An operator works a dial, a switch and a hidden button through this lid of a small controller. Datum: the board's centre, z from the plate below.

- Board: 28 × 58 mm, top at z = 5.8, parts up to 6.8 mm high. Its 2.7 mm holes at (±10.5, ±25.5) lie over M2.5 threads, 5 mm deep from z = 0.
- Tray: 32.4 × 62.4 mm, rim at z = 5.8. A lip of 30.4 × 60.4 mm rises 1.2 mm further.
- Dial at (4.5, 4.5): 6.8 mm collar, shaft to z = 20.8, turning 280°, and at half its swing pointing toward −x, away from the operator; show its position.
- Switch at (0, −23): 3.8 mm square knob, 2 mm either way along x, top at z = 17.2.
- Lamp at (−9, −14). Button at (−8.5, 3.5), for a pen only.
- Plugs: USB-C, 12.35 × 6.5 mm, from +x at y = −13, z = 7.4. Motor plug, 7.8 × 2.54 mm with a 0.7 mm key on top at x = −2.54, from +y at x = 0, z = 7.07.
- 20 a year; occasional drops of water.

The tallest parts reach z = 12.6. A 1.8 mm top above them ends at 14.4, so the shaft stands out 6.4 mm and the switch knob 2.8 mm.

Four pillars press on the board's corners. Screws of M2.5 × 16 sit in wells with their seat at z = 11, so they reach 5 mm into the plate and hold lid, board and tray at once. Their 2.5 mm heads end 0.9 mm below the surface.

The openings are kept small: 7.6 mm for the dial, 8.6 × 4.6 mm for the switch's travel, and 2.5 mm for the lamp and for a pen. They aren't sealed, so a drop can still enter, and would short a bare board. The lid alone doesn't meet that need, so the board's designer is asked for a coat of protective lacquer, 0.05 mm thick, over both faces and the solder joints. The plug contacts, switch, dial and button are masked for it, and so are the corners under the pillars, so the lid fits as before. A drop on the masked contacts or inside those parts can still upset the controller: pull the USB plug and let it dry. Five shallow marks show the dial's 280°.

The lower edge has a rebate that takes the tray's lip with 0.2 mm of play. The walls hold the upper part of both plug openings.

Resin printing suits 20 a year. It is printed on its top, with the pillars upward.

CAD program (CadQuery, mm):

```python
"""Cover."""

import cadquery as cq

FIXING_HOLE_D = 2.9
BOX_TURN = -90
BOX_H, BOX_WALL, BOX_GAP, BOX_EDGE = 14.4, 1.8, 0.4, 0.8
BOX_JOINT, BOX_LIP, BOX_LIP_T, BOX_LIP_PLAY = 5.8, 1.2, 0.8, 0.2
BOARD_W = 28
BOARD_L = 58
BOARD_T = 1.6
BOARD_CORNER = 2
BOARD_Z = 4.2
BOARD_HOLES = [(x, y) for x in (-10.5, 10.5) for y in (-25.5, 25.5)]
PILLAR_D, BOX_SCREW_SEAT, BOX_SCREW_WELL, WELL_WALL = 5.6, 11, 5, 1
USB_Y, USB_Z, USB_WINDOW = -13, 1.6, (13.4, 7.4)  # USB-C plug, 12.35 x 6.5 over its grip
SWITCH_Y = -23
SWITCH_KNOB = (3.8, 3.8, 7)
SWITCH_TRAVEL = 2
HEADER_PITCH = 2.54
PLUG_W = 7.8
PLUG_KEY = 0.7
DIAL_AT = (4.5, 4.5)
DIAL_SWING = 280
DIAL_MIDDLE = 90 - BOX_TURN  # 180 degrees: at half its swing the dial points toward -x, away from the operator
DIAL_COLLAR_D = 6.8
TICKS, TICK_CIRCLE, TICK_L, TICK_W, TICK_DEPTH = 5, 11.6, 2, 0.6, 0.3
LAMP_AT, SET_AT, PEEP_HOLE_D = (-9, -14), (-8.5, 3.5), 2.5  # the lamp, and the button that stores the limits, which a pen reaches


def box_outline(outset):
    """The board's outline, grown by outset."""
    return (
        cq.Sketch()
        .rect(BOARD_W + 2 * outset, BOARD_L + 2 * outset)
        .vertices()
        .fillet(BOARD_CORNER + outset)
    )


def plug_windows():
    """Ways through the walls for the USB-C plug and for the servo plug with its key."""
    top = BOARD_Z + BOARD_T
    usb = (
        cq.Workplane("YZ", origin=(BOARD_W / 2, USB_Y, top + USB_Z))
        .rect(*USB_WINDOW)
        .extrude(2 * BOX_WALL)
        .edges("|X")
        .fillet(BOARD_CORNER)
    )
    plug = cq.Workplane(origin=(0, BOARD_L / 2, top - BOX_GAP)).box(
        PLUG_W + 2 * BOX_GAP, 2 * BOX_WALL, HEADER_PITCH + 2 * BOX_GAP, centered=(True, False, False)
    )
    key = cq.Workplane(origin=(-HEADER_PITCH, BOARD_L / 2, top - BOX_GAP)).box(
        PLUG_KEY + 2 * BOX_GAP, 2 * BOX_WALL, HEADER_PITCH + PLUG_KEY + 2 * BOX_GAP, centered=(True, False, False)
    )
    return usb.union(plug.union(key))


outside, inside, lip = box_outline(BOX_GAP + BOX_WALL), box_outline(BOX_GAP), box_outline(BOX_GAP + BOX_LIP_T + BOX_LIP_PLAY)
pillars = (
    cq.Workplane(origin=(0, 0, BOARD_Z + BOARD_T))
    .pushPoints(BOARD_HOLES)
    .circle(PILLAR_D / 2)
    .extrude(BOX_H - BOARD_Z - BOARD_T)
)
wells = (
    cq.Workplane(origin=(0, 0, BOX_SCREW_SEAT - WELL_WALL))
    .pushPoints(BOARD_HOLES)
    .circle(BOX_SCREW_WELL / 2 + WELL_WALL)
    .extrude(BOX_H - BOX_SCREW_SEAT + WELL_WALL)
)
cover = (
    cq.Workplane(origin=(0, 0, BOX_JOINT + BOX_LIP_PLAY))
    .placeSketch(outside)
    .extrude(BOX_H - BOX_JOINT - BOX_LIP_PLAY)
    .faces(">Z")
    .edges()
    .chamfer(BOX_EDGE)
    .cut(cq.Workplane().placeSketch(inside).extrude(BOX_H - BOX_WALL))
    .cut(cq.Workplane().placeSketch(lip).extrude(BOX_JOINT + BOX_LIP + BOX_LIP_PLAY))
    .union(pillars)
    .union(wells)
)
cover = (
    cover.faces(">Z")
    .workplane(origin=(0, 0, BOX_H))
    .pushPoints(BOARD_HOLES)
    .cboreHole(FIXING_HOLE_D, BOX_SCREW_WELL, BOX_H - BOX_SCREW_SEAT)
    .moveTo(0, SWITCH_Y)
    .rect(SWITCH_KNOB[0] + 2 * SWITCH_TRAVEL + 2 * BOX_GAP, SWITCH_KNOB[1] + 2 * BOX_GAP)
    .cutBlind(-BOX_WALL)
    .pushPoints([LAMP_AT, SET_AT])
    .hole(PEEP_HOLE_D, BOX_WALL)
    .pushPoints([DIAL_AT])
    .hole(DIAL_COLLAR_D + 2 * BOX_GAP, BOX_WALL)
    .center(*DIAL_AT)
    .polarArray(TICK_CIRCLE / 2, DIAL_MIDDLE - DIAL_SWING / 2, DIAL_SWING, TICKS)
    .rect(TICK_L, TICK_W)
    .cutBlind(-TICK_DEPTH)
    .cut(plug_windows())
)

result = cover
```
